This is the floor of a window air conditioner. It carries the working parts and holds condensate for a water-throwing fan ring. Datum: middle of the cabinet's lower front edge; x right, y outdoors, z up; mm.

- Cabinet: inner sides at x ±211.3, rear inner face at y 337.3. Its lower edges fold in to x ±209.4, up to z 5, for y 0 to 120. Fixings in both sides at z 27: 12 mm rivet at y 69, M4 at y 291.
- Compressor, 7.5 kg: M8 studs at (184.3, 233.5), (71.7, 233.5), (128, 136), seated at z 5.5.
- Fan unit: M4 at (-150, 165) and (20, 165), seated at z 10. Drain tray: also at z 10, from y 2.5.
- Condenser: M4 through the rear at x -190 and 163, z 27.
- Front wall: M4 earth stud at x 185, z 24; M5 cord clip at x -190, z 20.
- The ring's lowest point, z 5 at y 285, dips about 2 in water. None may reach y below 114.
- Rain and standing water; 200,000 a year.

The pan must be a stiff floor and a shallow tank at once, so I draw it in one piece from 1 mm galvanised steel, 38 mm deep. It is painted after the studs are welded, because their seats lie 1.5 mm below the full water level.

The room side's floor is raised 9 mm and slopes down between y 116 and 128. This clears the cabinet's folded edges and keeps water back. Two runners, 96 x 44 mm at their tops and narrowing downwards, bring the raised floor down to the sill.

Three 10 mm overflows at z 12 hold the water at z 7. The ring dips 2 mm, and the room floor's inner face, at z 10, stays 3 mm above the water.

Under each stud runs a bead 4.5 mm high, which stiffens the floor beneath the compressor. Two coned pads lift the fan unit's screws clear of the water. Plan corners have a 13 mm radius so that the sheet draws without tearing. All holes are pierced after drawing, so they stay true.

The model, in CadQuery:

```python
"""Base pan."""

import math
import cadquery as cq

WIDTH = 424
DEPTH = 338
HALF = WIDTH / 2
CLEAR = 4.6
CLINCH = {4: (5.4, 7.9), 5: (6.4, 8.7)}  # hole and body of self-clinching nuts M4 and M5
SHEET = 0.7
FIX_Z = 27
RIVET_Y = 69
RIVET_D = 12
SIDE_SCREW_Y = 291
PAN_T, PAN_H, PAN_FRONT, PAN_REAR, PAN_PLAN_R, PAN_FLOOR_R = 1, 38, 1, 336, 13, 5
PAN_HALF = HALF - SHEET
STEP_H, STEP_Y = 9, (116, 128)  # the room side's floor lies above the water in the sump
PAD_TOP, PAD_BASE, BEAD_H, BEAD_W, BEAD_END, FORM_R = 16, 50, 4.5, 38, 324, 4
RUNNERS, RUNNER_L, RUNNER_W = [(x, 60) for x in (-140, 140)], 96, 44  # the raised floor stands on these
FEET = [(-150, 165), (20, 165)]
PAN_STUD = (185, 24)
CLIP_SCREW = (-190, 20)
OVERFLOWS, OVERFLOW_D = [(x, 12) for x in (-120, -40, 40)], 10  # x, z: keep the water 2 above the slinger ring's lowest point
CONDENSER = {"x": -180, "pitch": 1.5}
FINS = 6
STACKS = 37
COMPRESSOR = (128, 201)
FOOT_R = 65
STUDS = [(COMPRESSOR[0] + FOOT_R * math.cos(a), COMPRESSOR[1] + FOOT_R * math.sin(a)) for a in map(math.radians, (30, 150, 270))]


def pack_end(coil):
    return coil["x"] + STACKS * FINS * coil["pitch"]


def beside(coil, reach, heights):
    """x and z of screws that stand out from both ends of the pack."""
    return [(x, z) for x in (coil["x"] - reach, pack_end(coil) + reach) for z in heights]


PAN_FIX = (10, [FIX_Z])
PAN_SCREWS = beside(CONDENSER, *PAN_FIX)


def about(middle, size):
    return middle - size / 2, middle + size / 2


def peg(at, d, ys):
    """A round peg at x, z, of diameter d, from depth ys[0] to ys[1]."""
    return cq.Workplane("XZ", origin=(at[0], ys[0], at[1])).circle(d / 2).extrude(ys[0] - ys[1])


def pan_form(inset, top):
    """The pan's outside, or with an inset its inside: a step down to the sump, a bead under each stud, runners, and pads for screws."""
    (high, low), shift = STEP_Y, inset / 3
    slope = math.degrees(math.atan2(low - high, STEP_H))
    floor = STEP_H + inset
    beads = (
        cq.Workplane("XY", origin=(0, 0, inset))
        .pushPoints([(x, high) for x, _ in STUDS])
        .slot2D(2 * (BEAD_END - high + shift), BEAD_W + 2 * shift, 90)
        .extrude(BEAD_H, taper=slope)
        .faces(">Z").edges().fillet(FORM_R + inset)
    )
    runners = (
        cq.Workplane("XY", origin=(0, 0, floor))
        .pushPoints(RUNNERS)
        .slot2D(RUNNER_L - 2 * shift, RUNNER_W - 2 * shift, 90)
        .extrude(-STEP_H, taper=slope)
        .faces("<Z").edges().fillet(PAN_FLOOR_R - inset)
    )
    plan = (
        cq.Workplane("XY", origin=(0, (PAN_FRONT + PAN_REAR) / 2, 0))
        .rect(2 * (PAN_HALF - inset), PAN_REAR - PAN_FRONT - 2 * inset)
        .extrude(top)
        .edges("|Z").fillet(PAN_PLAN_R - inset)
    )
    form = (
        cq.Workplane("YZ", origin=(-HALF, 0, 0))
        .polyline([(0, top), (0, floor), (high + shift, floor), (low + shift, inset), (DEPTH, inset), (DEPTH, top)])
        .close()
        .extrude(WIDTH)
        .edges(cq.selectors.NearestToPointSelector((0, high + shift, floor))).fillet(FORM_R + inset)
        .cut(beads)
    )
    # where the beads run into the step
    form = form.edges(
        cq.selectors.BoxSelector((1 - HALF, high, inset + 1), (HALF - 1, low + 1, inset + BEAD_H + 0.1))
    ).fillet(2 * FORM_R - inset)
    # the foot of the step and of the beads
    form = form.edges(
        cq.selectors.BoxSelector((1 - HALF, high, inset - 0.1), (HALF - 1, PAN_REAR, inset + 0.1))
    ).fillet(1.5 * FORM_R - inset)
    # the floor's rim, all the way round
    form = form.intersect(plan).edges("<Y").edges("<Z").fillet(PAN_FLOOR_R - inset)
    # the runners' rims
    reach = RUNNERS[-1][0] + RUNNER_W
    front, rear = about(RUNNERS[0][1], RUNNER_L)
    form = form.union(runners).edges(
        cq.selectors.BoxSelector((-reach, front, floor - 0.1), (reach, rear, floor + 0.1))
    ).fillet(FORM_R + inset)
    for x, y in FEET:
        pad = cq.Solid.makeCone(PAD_BASE / 2 + inset / 4, PAD_TOP / 2 + inset / 4, STEP_H, cq.Vector(x, y, inset))
        form = form.cut(cq.Workplane(obj=pad))
    return form.edges("%CIRCLE").filter(lambda e: e.IsClosed()).fillet(FORM_R)


PAN_SIDE_HOLES = [(RIVET_Y, RIVET_D), (SIDE_SCREW_Y, CLINCH[4][0])]
PAN_END_HOLES = [(PAN_FRONT, PAN_STUD, 4), (PAN_FRONT, CLIP_SCREW, CLINCH[5][0]),
                 *[(PAN_REAR, at, OVERFLOW_D) for at in OVERFLOWS], *[(PAN_REAR, at, CLEAR) for at in PAN_SCREWS]]

pan = pan_form(0, PAN_H).cut(pan_form(PAN_T, PAN_H + 1))
pan = pan.cut(cq.Workplane("XY").pushPoints(FEET).circle(CLINCH[4][0] / 2).extrude(PAN_H))
for y, d in PAN_SIDE_HOLES:
    pan = pan.cut(cq.Workplane("YZ", origin=(-HALF, y, FIX_Z)).circle(d / 2).extrude(WIDTH))
for y, at, d in PAN_END_HOLES:
    pan = pan.cut(peg(at, d, about(y, 3 * PAN_T)))

result = pan
```
